- Sits at each end of a hardened planet wheel, keeps its needle bearing in and rubs on the steel carrier. Datum: the wheel's end face.
- Wheel: 16.2 mm wide, recess 19 mm across and 1.5 mm deep in each end.
- Needles run between 12 and 17 mm diameter, round a fixed 11.99 mm pin that must not be touched.
- Carrier cheeks stand 17 mm apart; the finished set needs about 0.2 mm of end play.
- Turns with the wheel at 320 rpm, straight teeth, so hardly any thrust; greased for life.
- Must stay in the wheel during handling and running.
- 12,000 a year.

A light rubbing load on steel in grease suits phosphor bronze. The part is a plain ring turned from tube, faced on both sides and tumbled.

Thickness comes from the gap. The cheeks leave 17 − 16.2 = 0.8 mm beyond the wheel. Taking off 0.2 of play leaves 0.3 at each end, and with the 1.5 mm recess that makes 1.8 mm.

The outside is 19.03 mm, a press of 0.03 over the recess, which holds it without any other fixing. The 12.4 mm bore clears the pin by 0.2 mm all round yet still covers the ends of the needles. All edges have the same 0.3 mm chamfer, so either face can go in first.

The part in CadQuery (millimetres):

```python
"""Second thrust washer. z = 0 is the face that rubs on the carrier, 0.3 mm outside the wheel's end face; z points into the wheel."""

import cadquery as cq

BREAK = 0.3  # small chamfers
PRESS = 0.03
WASHER_BORE = 12.4
WASHER_D = 19
WASHER_T = 1.8

ring = (
    cq.Workplane("XY")
    .circle((WASHER_D + PRESS) / 2)
    .circle(WASHER_BORE / 2)
    .extrude(WASHER_T)
    .edges("%CIRCLE")
    .chamfer(BREAK)
)

result = ring
```
